- Window for a status light in the plastic shoulder cover of a robot arm.
- The cover is 2.5 mm thick. Its crown, 87 mm above the cover's rim, is a right-angled corner rounded to a radius of about 30 mm at the top and flatter beside it. The light runs over that corner.
- Slot in the cover, seen square to the crown: 97 x 13 mm with round ends at a level 40 mm above the rim, narrowing outward from there by 1° a side.
- Behind the window lies a flexible LED strip, 1.5 mm thick and about 7 mm wide, which follows the curve.
- The outside must be flush with the cover, with no ledge for dirt.
- IP67, washed daily, wiped and knocked from outside. Never removed from the cover.
- 1,500 a year.

Polycarbonate passes the light and stands knocks, and moulding gives the double curve directly.

The lens goes in from inside. Its window fills the slot with 0.15 mm of play all round and ends flush with the cover's skin. Behind it, a flange 3 mm wider on every side lies against the cover's inner face, with 0.05 mm left for glue. The bond runs all round and seals the slot. It lies 2.5 mm below the skin, though, and the play above it would stay an open slit that collects dirt: glue must fill that too, and be wiped flush before it sets. A knock from outside presses the flange away from the cover, so the glue must hold it; the long ring of flange gives it area for that.

A channel in the back takes the LED strip and guides it along the curve. It is open behind, so the strip, which springs straight, must be glued to its floor. It leaves a 2 mm wall in front of the strip and 1.85 mm beside it. The sides follow the slot's 1° taper, which also serves as the mould's draft.

The model, in CadQuery:

```python
"""Light lens. It goes in from inside, and its flange is bonded to the cover all round; the strip lies in its channel."""

import math
import cadquery as cq

SHOULDER_ROWS = (
    (-77, -200, 77, -200, 154), (-77, -170, 77, -160, 154), (-77, -140, 77, -90, 154), (-77, -113, 77, 0, 154),
    (-77, -91, 77, 54, 154), (-91, -77, 54, 77, 154), (-113, -77, 0, 77, 154), (-135, -77, -90, 77, 154),
    (-160, -77, -150, 77, 154), (-182, -77, -182, 77, 154))
COVER_WALL = 2.5
COVER_DRAFT = 1
GASKET_FITTED = 1
LIGHT_LENGTH, LIGHT_WIDTH = 97, 13
LENS_WALL = 2
LENS_DEPTH = 4.5
LENS_FLANGE = 3
LENS_PLAY = 0.15
GLUE = 0.05
SHOULDER_COVER = (2, 2, 45)  # x, z and angle of the slanted seat


def cover_plane(cover):
    x, z, angle = cover
    a = math.radians(angle)
    normal = cq.Vector(math.cos(a), 0, math.sin(a))
    return cq.Plane(cq.Vector(x, 0, z) + normal * GASKET_FITTED, xDir=(0, 1, 0), normal=normal)


def row_at(rows, t):
    """A row of the uniform cubic spline that the rows steer, away from its ends."""
    k = int(t)
    s = t - k
    shares = ((1 - s) ** 3 / 6, (3 * s**3 - 6 * s**2 + 4) / 6, (-3 * s**3 + 3 * s**2 + 3 * s + 1) / 6, s**3 / 6)
    return [sum(share * v for share, v in zip(shares, column)) for column in zip(*rows[k:k + 4])]


def thinner(rows, wall):
    """The rows of the room inside a wall."""
    def shifted(k, first, across):
        rail = [cq.Vector(r[first], r[first + 1]) for r in rows]
        ways = [(b - a).normalized() for a, b in zip(rail, rail[1:])][max(k - 1, 0):k + 1]
        mean = (ways[0] + ways[-1]).normalized()
        normal = cq.Vector(-mean.y, mean.x)
        inward = math.copysign(1, normal.dot(cq.Vector(rows[k][across], rows[k][across + 1]) - rail[k]))
        p = rail[k] + normal * (inward * wall / mean.dot(ways[0]))
        return p.x, p.y

    return [(*shifted(k, 0, 2), *shifted(k, 2, 0), r[4] - 2 * wall) for k, r in enumerate(rows)]


def skin(wall):
    """The shoulder's body under the light, seen from the cover's seat; with a wall, the room inside it."""
    rows = thinner(SHOULDER_ROWS, wall)
    plane = cover_plane(SHOULDER_COVER)

    def arc(row):
        """The outer end of the half ellipses between the two outlines."""
        xi, zi, xo, zo, width = row
        points = []
        for j in range(-6, 7):
            a = 0.03 * j
            out = (1 + math.cos(a)) / 2
            p = cq.Vector(xi + out * (xo - xi), width / 2 * math.sin(a), zi + out * (zo - zi))
            points.append(plane.toLocalCoords(p))
        return points

    # The light lies within the three middle spans of the spline
    grid = [arc(row_at(rows, 2 + i / 20)) for i in range(61)]
    face = cq.Face.makeSplineApprox(grid, tol=1e-3, minDeg=3, maxDeg=8)
    return cq.Workplane(obj=cq.Solid.extrudeLinear(face, cq.Vector(0, 0, -60)))


def light_slot(less=0.0):
    """It widens inward, for draft."""
    return (
        cq.Workplane("XY", origin=(0, 0, 40))
        .slot2D(LIGHT_LENGTH - 2 * less, LIGHT_WIDTH - 2 * less, 90)
        .extrude(60, taper=COVER_DRAFT)
    )


window = light_slot(LENS_PLAY).intersect(skin(0))
flange = light_slot(-LENS_FLANGE).intersect(skin(COVER_WALL + GLUE))
channel = light_slot(LENS_WALL).intersect(skin(LENS_WALL))
lens = window.union(flange).cut(skin(LENS_DEPTH)).cut(channel)

result = lens
```
